A robotic pool cleaner is slightly too heavy under water and must stay upright. This part gives lift at the rear, high in the hull. Measures: x from the centre line, y back from the robot's middle, z up from the pool floor, in mm.

- Net lift at least 5 N, down to 4 m of water, for years.
- It bears up against a flat shelf at z 244. Two pegs point down from the shelf at x ±50, y 147.5. They are 18 long and taper from 4.4 to 4.1 thick.
- In front stands a wall at y 140. Below, keep above z 150.
- Behind, the hull's inner face runs from y 199 at z 158 to y 172 at z 228. Two 9 mm posts stand at x ±104, y 192.5.
- Hinge parts at x ±78 sweep a radius of 22 about the line y 165, z 263.5.
- Sideways, stay within x ±115.
- 30,000 a year.

Lift comes from volume, so I fill the room with a light solid that cannot leak: rigid closed-cell foam of about 150 g a litre. The section is 45 mm deep at the bottom and follows the leaning hull up to 29 mm at z 222. From there a flatter face runs to 12 mm at the shelf, and its top corner passes the hinge's sweep by about 0.9 mm.

The section is 3,040 mm2 and the block 220 mm long, which makes 0.67 litre. Less its own 0.1 kg, it lifts 0.57 kg, or 5.6 N.

All faces are flat and run the full length, so the block is sawn from foam stock and needs no mould. Two 3.8 mm holes, drilled 19 mm deep from the top, grip the thicker pegs. Water pushes the float up against the shelf, so the pegs only have to hold it in air.

CAD program (build123d, mm):

```python
"""Rear float."""

import math
from functools import cache
from build123d import *

X, Y, Z = Vector(1, 0, 0), Vector(0, 1, 0), Vector(0, 0, 1)
FINE = (119, -107, 107, 45, 118, 248)
BASKET_WALL = 2
WELL_TOP = FINE[5] - BASKET_WALL
FLOAT_TOP, PEG, PEG_HOLE = WELL_TOP - BASKET_WALL, (4.2, 18), 3.8
REAR_FLOAT, REAR_FLOAT_X, REAR_PEGS = ((141, 152), (186, 152), (170, 222), (153, FLOAT_TOP), (141, FLOAT_TOP)), (-110, 110), ((-50, 147.5), (50, 147.5))


def polygon(points, at=Plane.XY):
    """A face through (u, v) or (u, v, corner radius)."""
    spots, edges = [Vector(p[0], p[1]) for p in points], []
    corners = []
    for k, p in enumerate(spots):
        r = points[k][2] if len(points[k]) > 2 else 0
        a, b = (spots[k - 1] - p).normalized(), (spots[(k + 1) % len(spots)] - p).normalized()
        half = math.radians(a.get_angle(b)) / 2
        corners.append((p + a * (r / math.tan(half)), p + (a + b).normalized() * (r / math.sin(half) - r), p + b * (r / math.tan(half))) if r else (p,))
    for corner, following in zip(corners, corners[1:] + corners[:1]):
        if len(corner) == 3:
            edges.append(Edge.make_three_point_arc(*corner))
        edges.append(Edge.make_line(corner[-1], following[0]))
    return at * Face(Wire(edges))


def inset(points, by):
    """The same outline, moved inward all round."""
    spots, out = [Vector(p[0], p[1]) for p in points], []
    hand = math.copysign(1, sum(a.cross(b).Z for a, b in zip(spots, spots[1:] + spots[:1])))
    for k, p in enumerate(spots):
        a, b = (p - spots[k - 1]).normalized(), (spots[(k + 1) % len(spots)] - p).normalized()
        q = p + (Z.cross(a) + Z.cross(b)) * (hand * by / (1 + a.dot(b)))
        r = points[k][2] if len(points[k]) > 2 else 0
        out.append((q.X, q.Y, max(r - by * math.copysign(1, hand * a.cross(b).Z), 0.4) if r else 0))
    return out


def level(axis, at):
    """The sketch plane square to an axis: (x, y) across z, (y, z) across x, (x, z) across y."""
    return {"z": Plane.XY.offset(at), "x": Plane.YZ.offset(at), "y": Plane.XZ.offset(-at)}[axis]


def sketch(points, axis, at, inward=0):
    return polygon(inset(points, inward), level(axis, at))


def half_section(profile):
    """A sketch through (r, z) or (r, z, corner radius), to be revolved about z."""
    return polygon(profile, Plane.XZ)


def turned(profile):
    return Solid.revolve(half_section(profile), 360, Axis.Z)


def foam_float(section, axis, span, pegs):
    with BuildPart() as block:
        extrude(sketch(section, axis, span[0]), span[1] - span[0], X if axis == "x" else Y)
        with Locations(*[(x, y, FLOAT_TOP) for x, y in pegs]):
            add(turned([(0, 0), (PEG_HOLE / 2, 0), (PEG_HOLE / 2, -PEG[1] - 1), (0, -PEG[1] - 2.1)]), mode=Mode.SUBTRACT)
    return block.part


@cache
def make_rear_float():
    return foam_float(REAR_FLOAT, "x", REAR_FLOAT_X, REAR_PEGS)


result = make_rear_float()
```
